This part shields two servo motors on a welding robot's turret from spatter and knocks, 120 times a year. With x forward and y left of the turret's vertical axis and z up from the robot's foot, one motor is 130 mm square and lies along y from -35 to 205 at x 75, z 425, and the other is 100 mm square and stands at x -64, y 64 up to z 510; the robot's arm sweeps everything right of y -80. The part comes on from the left over the turret's cast wall, whose skin may be 1.5 mm out and whose open edge falls from y -30, z 498 to y 135, z 324, and it meets four milled flats with M5 threads, sunk 2 mm in that skin: at (184, 28, 410) and (170, 58, 358), facing forward and 14° down, and at (-163, 8, 440) and (-162, 48, 372), facing rearward.

A closed, faceted hood of this size, 120 times a year, suits a sand casting in A356 over one core. The wall is 4 mm. Where the top bends down toward the end wall, at y 172, a core that bent there too would leave only 2.7 mm, which is too thin to fill surely in sand. So the core bends 2 mm further right, at y 170, which keeps the full 4 mm. The end wall's outside lies at y 219, which clears the longer motor by about 10 mm.

Two raw castings can't fit each other all round, so the hood stays at least 3 mm off the turret's skin and overlaps its open edge. At front and rear its edge runs down at y -39 as far as z 498 before it slants, and so overlaps the corner of the turret's edge by 9 mm. If it slanted from z 535 on, it would stop up to 2 mm short of the turret's from z 495 to 505, and spatter could fly in. It touches only with four 14 mm bosses. They reach 11.5 mm from the screw heads down to the flats, and are milled in one set-up, so that their span suits the flats. The bosses slide along the flats as the cover comes on from the left.

Four seats on two opposed sides are one more constraint than the cover needs, and that span must be held closely. On the right the top slopes down beside the arm.

The model, in FreeCAD:

```python
"""Motor cover."""

import math
import FreeCAD as App
import Part
from FreeCAD import Vector

SHOULDER_X, SHOULDER_Z = 75, 425
REAR = (-1, 0, 0)
DRAFT = 1.5
CLEARANCE = {3: 3.4, 4: 4.5, 5: 5.5, 6: 6.6, 8: 9, 10: 11, 12: 13.5, 16: 18}


def slope(angle):
    return math.tan(math.radians(angle))


def across(y, circles, shrink=0.0):
    """The outline round circles (x, z, r) at y, listed anticlockwise: arcs joined by their common tangents."""
    circles = [(u, v, r - shrink) for u, v, r in circles]
    pairs = list(zip(circles, circles[1:] + circles[:1]))
    normals = [math.atan2(b[1] - a[1], b[0] - a[0])
               - math.acos((a[2] - b[2]) / math.hypot(b[0] - a[0], b[1] - a[1])) for a, b in pairs]

    def rim(c, angle):
        return Vector(c[0] + c[2] * math.cos(angle), y, c[1] + c[2] * math.sin(angle))

    edges = []
    for k, (a, b) in enumerate(pairs):
        before, after = normals[k - 1], normals[k]
        middle = before + (after - before) % (2 * math.pi) / 2
        edges.append(Part.Arc(rim(a, before), rim(a, middle), rim(a, after)).toShape())
        edges.append(Part.LineSegment(rim(a, after), rim(b, after)).toShape())
    return Part.Wire(edges)


def polygon(points):
    return Part.Face(Part.makePolygon([*points, points[0]]))


def block(x, y, z):
    return Part.makeBox(x[1] - x[0], y[1] - y[0], z[1] - z[0], Vector(x[0], y[0], z[0]))


def boss(top, way, d, height, draft=DRAFT):
    """A round boss that widens from its top back into the work."""
    return Part.makeCone(d / 2 + height * slope(draft), d / 2, height, top - way * height, way)


DISC_R = 150
BOWL = [(DISC_R - 3, 246), (174, 294), (182, 314), (182, 380), (260, 460), (260, 600)]  # radius and height: a round foot that grows into the sleeve
SLEEVE = [(118, 258, 30), (SHOULDER_X, SHOULDER_Z, 112), (-110, 470, 55), (-135, 258, 30)]  # seen from the right
GABLE = (-47, -35)
COVER_EDGE = [(-40, 600), (-39, 498), (-8, 432), (40, 350), (95, 316), (95, 300)]  # its corner at z 498 lies 9 to the right of the turret's
COVER_WALL, COVER_GAP = 4, 3.5  # the gap takes the scatter of both castings
FRONT_LEAN = 14  # of the sleeve's lower front


def sleeve_spot(y, down):
    """A place on the sleeve's lower front, so far down its slope from the point nearest the longer motor's axis."""
    along, r = math.radians(FRONT_LEAN), SLEEVE[1][2] - y * slope(DRAFT)
    return (SHOULDER_X + r * math.cos(along) - down * math.sin(along), y,
            SHOULDER_Z - r * math.sin(along) - down * math.cos(along))


def lifted(points, way, by):
    return [Vector(p) + Vector(way) * by for p in points]


COVER_SPOTS = {(math.cos(math.radians(FRONT_LEAN)), 0, -math.sin(math.radians(FRONT_LEAN))): [sleeve_spot(28, -12), sleeve_spot(58, 42)],
               REAR: [(SLEEVE[2][0] - SLEEVE[2][2] + y * slope(DRAFT), y, z) for y, z in ((8, 440), (48, 372))]}
COVER_SEAT = 9.5
COVER_BOSS_D = 14
FLAT_DEPTH = 2
COVER_HOLES = [(p, Vector(way)) for way, spots in COVER_SPOTS.items() for p in lifted(spots, way, COVER_SEAT)]
COVER_SLOPE = [(-45, 546), (3, 577)]  # the facet beside the arm
COVER_ROWS = [(-45, 576, 0), (0, 576, 0), (172, 573, 0), (219, 524, 20)]


def side_cut(edge):
    """All to the left of an edge of (y, z) points."""
    outline = [*edge, (320, edge[-1][1] - 0.1), (320, 620)]
    return polygon([Vector(-300, y, z) for y, z in outline]).extrude(Vector(600, 0, 0))


def turret_body(wall=0.0):
    """The bowl inside the sleeve, which narrows both ways from the middle."""
    sleeve = Part.makeLoft([across(y, SLEEVE, wall + abs(y) * slope(DRAFT)) for y in (GABLE[0], 0, 265)], True, True)
    profile = [(0, BOWL[0][1]), *[(r - wall, z) for r, z in BOWL], (0, BOWL[-1][1])]
    bowl = polygon([Vector(r, 0, z) for r, z in profile]).revolve(Vector(0, 0, 0), Vector(0, 0, 1), 360)
    return sleeve.common(bowl)


def cover_body(wall):
    over = COVER_GAP + COVER_WALL
    sections = []
    for y, ridge, drawn in COVER_ROWS:
        circles = [(158 - drawn, 330 + drawn, 16), (SHOULDER_X, SHOULDER_Z, SLEEVE[1][2] + over - drawn), (55, ridge - 60, 60),
                   (SLEEVE[2][0] + drawn, SLEEVE[2][1] - 1.5 * drawn, SLEEVE[2][2] + over), (drawn - 157, 330 + drawn, 16)]
        # the core bends half a wall further right than the skin, which keeps the wall full at the bend
        sections.append(across(y - wall * (1 if drawn else 0.5), circles, wall * (1.3 if drawn else 1) + max(y, 0) * slope(1.2)))
    body = Part.makeLoft(sections, True, True)
    (y0, z0), (y1, z1) = COVER_SLOPE
    along = Vector(0, y1 - y0, z1 - z0).normalize()
    inward = Vector(0, z1 - z0, y0 - y1).normalize()
    start = Vector(-300, y0, z0) + inward * wall
    low, high = start - along * 300, start + along * 300
    above = polygon([low, high, high - inward * 300, low - inward * 300]).extrude(Vector(600, 0, 0))
    return body.cut(above)


def motor_cover_casting():
    """Slides on from the left, over both motors."""
    bowl = block((-300, 300), (-100, 100), (0, 700)).fuse(
        block((-300, 300), (100, BOWL[2][0] + COVER_GAP), (0, 345))).removeSplitter()
    cover = cover_body(0).cut(cover_body(COVER_WALL))
    cover = cover.common(side_cut(COVER_EDGE))
    cover = cover.cut(turret_body(0.5 - COVER_GAP).common(bowl))
    bosses = [boss(p, way, COVER_BOSS_D, COVER_SEAT + FLAT_DEPTH) for p, way in COVER_HOLES]
    return cover.multiFuse(bosses).removeSplitter()


def drilled(casting):
    depth = COVER_SEAT + FLAT_DEPTH
    for p, way in COVER_HOLES:
        casting = casting.cut(Part.makeCylinder(CLEARANCE[5] / 2, depth + 2, p + way, way * -1))
    return casting


result = drilled(motor_cover_casting())
Part.show(result)
```
